Halfway up a delivery robot, one level part carries the goods bin and ties the lower posts to the upper ones. From the body's centre, x across and y to the rear, the lower posts stand at (±175, −140) and (±192, 140) and the upper ones at (±160, ±190) and (±220, −46). All are 20 mm square with M5 threads in their ends. The bin and its load press with 300 N through four pads, 40 × 200 mm, at x = ±53 and ±160, y = −27. The upper posts at the sides take the pull of the lid's lock, 250 N when a hand prises at the lid. Five cable bundles pass in grommets for 36 mm holes, at the front and rear. Two 6 mm pegs locate each side panel, at about x = ±249, y = −40 and 70. M4 screws hold the router at (0, 132) and (0, 224), the front shell at about (±202, −154) and the rear shell at about (±108, 226). The shell's inside is about 267 mm away at the sides and 245 mm at front and rear. 200 a year, indoors.

Upper and lower posts do not line up, so this part has to carry load sideways between them as well as hold the bin. A flat steel plate does both, and laser cutting puts every hole in place in one pass.

For the thickness I take the plate as a strip on posts some 368 mm apart, with 75 N on each pad. The moment in the middle is 150 × 131 − 75 × 107 = 11.6 N m. Counting only the pads' 200 mm of width, 3 mm steel sees 11,600 / 300 = 39 MPa. That leaves room for jolts at sills.

The lock pulls harder on the plate's edge. With all 250 N on one side post, 94 mm behind the front lower post and 186 mm ahead of the rear one, the moment is 250 × 94 × 186 / 280 = 15.6 N m. Counting 100 mm of width, less 12 mm for holes, the steel sees 15,600 / 132 = 118 MPa, half of mild steel's yield point of 235 MPa. So 3 mm will do.

The outline follows the body 4 mm inside the shell, about 526 mm wide. Posts get 5.5 mm holes. The pegs get short slots, 6.6 mm wide and 1.5 mm longer front to back, so a panel can be shifted to even its seams. The router and the front shell are screwed to M4 clinch nuts, pressed into 5.4 mm holes. The rear shell's M4 screws pass through 5.6 mm holes, which leave it room to shift too. The grommet holes lie outside the pads' strip. Small pairs of holes take cable ties. Zinc plating keeps the cut edges from rusting.

The model, in FreeCAD:

```python
"""Bin deck."""

import math

import FreeCAD as App
import Part
from FreeCAD import Vector

ROWS = [(26, 168, 156, 158, 0, 3.7, 3.6), (35, 217, 204, 207, 0, 3.7, 4.0), (62, 243, 226, 230, 0, 3.7, 4.2),
        (107, 259, 239, 243, 0, 3.6, 4.3), (171, 267, 246, 248, 0, 3.6, 4.3), (260, 270, 248, 250, 0, 3.6, 4.3),
        (380, 270, 249, 251, 0, 3.6, 4.3), (499, 270, 249, 251, 0, 3.6, 4.3), (593, 265, 244, 249, 0, 3.6, 4.4),
        (650, 259, 239, 245, 0, 3.6, 4.4), (683, 249, 226, 240, 3, 3.5, 4.5), (704, 229, 196, 223, 15, 3.3, 4.5),
        (718, 201, 143, 201, 28, 3.0, 4.4), (726, 153, 74, 172, 40, 2.8, 4.0), (728, 75, -5, 120, 52, 2.5, 3.1)]
WALL = 3
DECK_Z, DECK_T = 311, 3
DECK_TOP = DECK_Z + DECK_T
PLATE_INSET = 7
LOWER_UPRIGHTS = [(s * x, y) for s in (-1, 1) for x, y in ((175, -140), (192, 140))]
SIDE_UPRIGHTS = [(x, -46) for x in (-220, 220)]  # they take the lock's pull, and a hand that leans on the rim
UPPER_UPRIGHTS = [(x, y) for x in (-160, 160) for y in (-190, 190)] + SIDE_UPRIGHTS
DECK_GROMMETS = [(-120, -200), (0, -200), (120, -200), (-120, 150), (120, 150)]
GROMMET_HOLE = 36
DECK_TIES = {"link": ((0, -16), (0, 10)), "router": ((50, 85), (10, 0)), "keypad": ((20, 100), (10, 0)), "controller": ((-85, -120), (10, 0)),
             "lock left": ((60, -165), (0, 10)), "lock right": ((-60, -165), (0, 10))}
TIE_HOLE = 4.5
BLOCK_H = 16
SLACK_HOLE = 5.6
PEG_D = 6
PEG_GAP = 3
BLOCK_FACE = {"Deck block": (-0.3, 0.02, 135, 39), "Peg block": (-0.4, 0.02, 500, 18), "Deck anchor": (-0.4, 0.02, 500, 18)}
CLEAR = {3: 3.4, 4: 4.5, 5: 5.5, 6: 6.6}
CLINCH_HOLE = {3: 4.2, 4: 5.4}
ROUTER_AT, ROUTER_PITCH = (0, 178), (0, 92)
X, Y, Z = Vector(1, 0, 0), Vector(0, 1, 0), Vector(0, 0, 1)


def circles(points, d):
    return [Part.makeCylinder(d / 2, DECK_T + 2, Vector(x, y, -1)) for x, y in points]


def slot(x, y, separation, d):
    """A slot along y."""
    r, low, high = d / 2, y - separation / 2, y + separation / 2
    a, b = Vector(x + r, low, -1), Vector(x + r, high, -1)
    c, e = Vector(x - r, high, -1), Vector(x - r, low, -1)
    wire = Part.Wire([
        Part.LineSegment(a, b).toShape(),
        Part.Arc(b, Vector(x, high + r, -1), c).toShape(),
        Part.LineSegment(c, e).toShape(),
        Part.Arc(e, Vector(x, low - r, -1), a).toShape(),
    ])
    return Part.Face(wire).extrude(Vector(0, 0, DECK_T + 2))


def grid(centre, pitch):
    """The corners of a rectangular hole pattern; a pitch of 0 gives a pair."""
    return sorted({(centre[0] + i * pitch[0] / 2, centre[1] + j * pitch[1] / 2) for i in (-1, 1) for j in (-1, 1)})


def row(u):
    """The body's section at u, on a cubic B-spline over the control rows."""
    net = [[2 * a - b for a, b in zip(*ROWS[:2])], *ROWS, [2 * b - a for a, b in zip(*ROWS[-2:])]]
    k = min(max(int(u), 0), len(ROWS) - 2)
    t = u - k
    weights = ((1 - t) ** 3, 3 * t ** 3 - 6 * t * t + 4, -3 * t ** 3 + 3 * t * t + 3 * t + 1, t ** 3)
    return [sum(w * v for w, v in zip(weights, column)) / 6 for column in zip(*net[k:k + 4])]


def squircle(across, along, n):
    """1 on the section's outline; front and back are more bowed than the sides."""
    return abs(across) ** (1.1 + 0.45 * n) + abs(along) ** n


def root(rising, low, high):
    for _ in range(36):
        middle = (low + high) / 2
        low, high = (low, middle) if rising(middle) > 0 else (middle, high)
    return low


def level(z):
    return root(lambda u: row(u)[0] - z, 0, len(ROWS) - 1)


def spot(u, turn):
    z, half, front, rear, widest, n_front, n_rear = row(u)
    c, s = math.cos(turn), math.sin(turn)
    reach, n = (rear - widest, n_rear) if s > 0 else (front + widest, n_front)
    q = root(lambda q: squircle(q * c, q * s, n) - 1, 0.9, 1.5)
    return Vector(half * q * c, widest + reach * q * s, z)


def outside(p):
    _, half, front, rear, widest, n_front, n_rear = row(level(p.z))
    reach, n = (rear - widest, n_rear) if p.y > widest else (front + widest, n_front)
    return squircle(p.x / half, (p.y - widest) / reach, n) - 1


def on_skin(start, way):
    """Where a line from inside meets the skin, and the outward normal there."""
    p = start + way * root(lambda t: outside(start + way * t), 0, 300)
    return p, Vector(*(outside(p + e * 0.05) - outside(p - e * 0.05) for e in (X, Y, Z))).normalize()


TURNS = [math.pi * k / 16 for k in range(32)]


def plan_points(z, inset):
    u = level(z)
    return [spot(u, t) - (spot(u, t + 0.01) - spot(u, t - 0.01)).cross(Z).normalize() * inset for t in TURNS]


def plan(z, inset=PLATE_INSET):
    """A plate's outline in arcs, inset from the skin at that height."""
    points = [Vector(round(p.x, 1), round(p.y, 1), 0) for p in plan_points(z, inset)]
    arcs = [Part.Arc(points[k - 1], points[k], points[k + 1]).toShape() for k in range(0, len(points), 2)]
    return Part.Face(Part.Wire(arcs))


def block_place(x, y, z):
    """A fixing block against the inside of the shell, and its way out; an x or y of +-1 names the side."""
    way = X * x if abs(x) == 1 else Y * y
    p, normal = on_skin(Vector(x, y, z), way)
    out = Vector(normal.x, normal.y, 0).normalize()
    return p - out * ((WALL + 0.09) / normal.dot(out)), out


ON_DECK = DECK_TOP + BLOCK_H / 2
OVER_DECK = ON_DECK + PEG_GAP
SIDES = {"Left": 1, "Right": -1}
BLOCKS = {
    "Front shell": [("Deck block", s, -180, ON_DECK) for s in (-1, 1)],
    "Rear shell": [("Deck anchor", 110 * s, 1, ON_DECK) for s in (-1, 1)],
    **{f"{side} side panel": [("Peg block", s, y, OVER_DECK) for y in (-40, 70)] for side, s in SIDES.items()},
}


def block_hole(block):
    kind, x, y, z = block
    place, out = block_place(x, y, z)
    p = place - out * BLOCK_FACE[kind][3]
    return p.x, p.y


def block_holes(*heights, shells=BLOCKS):
    return [block_hole(b) for shell in shells for b in BLOCKS[shell] if b[3] in heights]


def front_screws():
    """They hold the front shell to the deck."""
    return block_holes(ON_DECK, shells=["Front shell"])


plate = plan(DECK_Z).extrude(Vector(0, 0, DECK_T))

holes = circles(LOWER_UPRIGHTS + UPPER_UPRIGHTS, CLEAR[5])
holes += circles(DECK_GROMMETS, GROMMET_HOLE)
holes += circles([p for tie in DECK_TIES.values() for p in grid(*tie)], TIE_HOLE)
holes += circles(block_holes(ON_DECK, shells=["Rear shell"]), SLACK_HOLE)
holes += [slot(x, y, 1.5, CLEAR[PEG_D]) for x, y in block_holes(OVER_DECK)]
holes += circles(grid(ROUTER_AT, ROUTER_PITCH) + front_screws(), CLINCH_HOLE[4])

result = plate.cut(holes)
Part.show(result)
```
